We need the front axle of a sewer crawler: it takes torque from a bevel gear and passes it to a wheel and to a spur gear that drives the rear wheel. All positions are distances outward from the crawler's middle plane.

- Mitre gear, bore 10, keyway 4 wide: 29.5 to 41
- Bearing 12 x 28 x 8: 41 to 49
- Spur gear, bore 12, keyway 4 wide: 49 to 57
- Bearing 17 x 30 x 7: 60 to 67
- Lip seal 17 x 28 x 7: 67.3 to 74.3
- Wheel hub with a 10 mm hexagon bore: 77 to 91, removable from outside with one hand tool
- End washer 20 x 4, which holds the hub by a countersunk M6 x 16 screw: 91 to 95

Torque is 5.4 N m continuous and 6.3 peak. The wheel adds up to 100 N, at most 110 from the middle plane. Outboard of the seal there is sewage and grit. Make 240 a year.

Sewage reaches the shaft at the seal, and grit wears it there. I turn it from stainless 420, which resists both once the seal's track is hardened and ground.

Diameters step down from a 20 mm collar between 57 and 60. The spur gear and inner bearing go on from one end, the outer bearing from the other, and the collar stops both. The mitre gear is held by a circlip. The seal's track is 16.96 mm, just under the bearing's seat, so that the bearing passes without scoring it. A cone then leads the lips on.

Square-ended keys, 4 mm wide, stand 1.5 out of the shaft. On the 10 mm end the pressure is 5,400 / 5 / (10 x 1.5) = 72 MPa; on the 12 mm seat, with an 8 mm key, 75 MPa.

The outer end is milled to the hexagon and tapped M6. It stops 0.5 short of the hub's face, so the screw clamps the wheel and not the shaft.

CAD program (FreeCAD, mm):

```python
"""Drive axle."""

import math
import FreeCAD as App
import Part
from FreeCAD import Vector

Z = Vector(0, 0, 1)  # z runs outward along the axle, from the crawler's middle plane
PITCH = {1.6: 0.35, 2: 0.4, 2.5: 0.45, 3: 0.5, 4: 0.7, 5: 0.8, 6: 1}  # ISO coarse threads
HUB_IN, HUB_OUT, HEX, TRACK_D = 77, 91, 10, 17
INNER_BEARING = 41
OUTER_BEARING = 60
AXLE_SEAL = 67.3
GEAR_OUT = 57
MITRE_TOE = 10
MOTOR_X = 19.5


def chamfered(profile):
    """Corners (r, z, c) become two points, c along each edge."""
    points = []
    for k, (r, z, *c) in enumerate(profile):
        if not c:
            points.append((r, z))
            continue
        for other in (profile[k - 1], profile[(k + 1) % len(profile)]):
            run = math.dist((r, z), other[:2])
            points.append((r + (other[0] - r) * c[0] / run, z + (other[1] - z) * c[0] / run))
    return points


def turned(profile):
    """Revolves an (r, z) profile about the z axis."""
    points = [Vector(r, 0, z) for r, z in chamfered(profile)]
    return Part.Face(Part.makePolygon(points + points[:1])).revolve(Vector(0, 0, 0), Z, 360)


def tapped(m, grip):
    """A blind thread for a screw that enters by grip, with its core hole and drill point."""
    p = PITCH[m]
    thread, core = round(grip + 1.55 * p, 1), round(grip + 3.3 * p, 1)
    r = (m - p) / 2
    return turned([(0, 0), (m / 2, 0), (m / 2, -thread), (r, -thread), (r, -core), (0, -core - 0.182 * (m - p))])


def hexagon(af, z0, z1):
    """A hexagonal shaft end, its corners chamfered at 45 degrees down to the flats."""
    r, height = af / math.sqrt(3), z1 - z0
    corners = [Vector(r * math.cos(math.radians(a)), r * math.sin(math.radians(a)), z0) for a in range(0, 360, 60)]
    prism = Part.Face(Part.makePolygon(corners + corners[:1])).extrude(Z * height)
    cone = Part.makeCone(af / 2 + height, af / 2, height, Vector(0, 0, z0))
    cone.rotate(Vector(0, 0, 0), Z, 30)  # the seam lies at the middle of a flat
    return prism.common(cone)


KEYS, KEY_END = {4: (2.5, 1.8)}, 1.5  # DIN 6885: width, depth in shaft and hub; the corner radius of a keyway lies beyond its key


def keyseat(d, width, middle, long):
    """A closed keyway on the +x side of a shaft, for a square-ended key that bears over its whole length."""
    length = long + 2 * KEY_END
    slot = Part.makeBox(d, width, length, Vector(d / 2 - KEYS[width][0], -width / 2, middle - length / 2))
    return slot.makeFillet(KEY_END, [e for e in slot.Edges if e.BoundBox.XLength > d / 2])


AXLE_END = HUB_OUT - 0.5
MITRE_CLIP = MOTOR_X + MITRE_TOE  # the mitre gear's front face
TRACK_R, TRACK_END = TRACK_D / 2 - 0.02, HUB_IN - 2.5  # the bearing passes over the seal's track without scoring it; a cone leads the lips on, and its face takes the wheel
AXLE_TRACK = [(TRACK_D / 2, OUTER_BEARING), (TRACK_D / 2, OUTER_BEARING + 7), (TRACK_R, AXLE_SEAL), (TRACK_R, TRACK_END), (TRACK_D / 2 - 1, HUB_IN)]
AXLE_OUTER = [(6, GEAR_OUT), (10, GEAR_OUT, 0.3), (10, OUTER_BEARING, 0.3), *AXLE_TRACK, (0, HUB_IN)]
DRIVE_AXLE = [(0, MITRE_CLIP - 2.5), (5, MITRE_CLIP - 2.5, 0.4), (5, MITRE_CLIP - 1.1), (4.8, MITRE_CLIP - 1.1), (4.8, MITRE_CLIP), (5, MITRE_CLIP), (5, INNER_BEARING), (6, INNER_BEARING, 0.4), *AXLE_OUTER]
GEAR_KEY, MITRE_KEY = (12, 4, INNER_BEARING + 12, 8), (10, 4, MITRE_CLIP + 5, 10)  # shaft, width, middle, length; stock gears have a keyway of 4 from bore 10 up; 75 and 72 MPa at the rated torque


def axle(profile, keys):
    shaft = turned(profile).fuse(hexagon(HEX, HUB_IN, AXLE_END)).removeSplitter()
    shaft = shaft.cut(tapped(6, 11.5).translated(Vector(0, 0, AXLE_END)))
    for key in keys:
        shaft = shaft.cut(keyseat(*key))
    return shaft.removeSplitter()


result = axle(DRIVE_AXLE, [GEAR_KEY, MITRE_KEY])
Part.show(result)
```
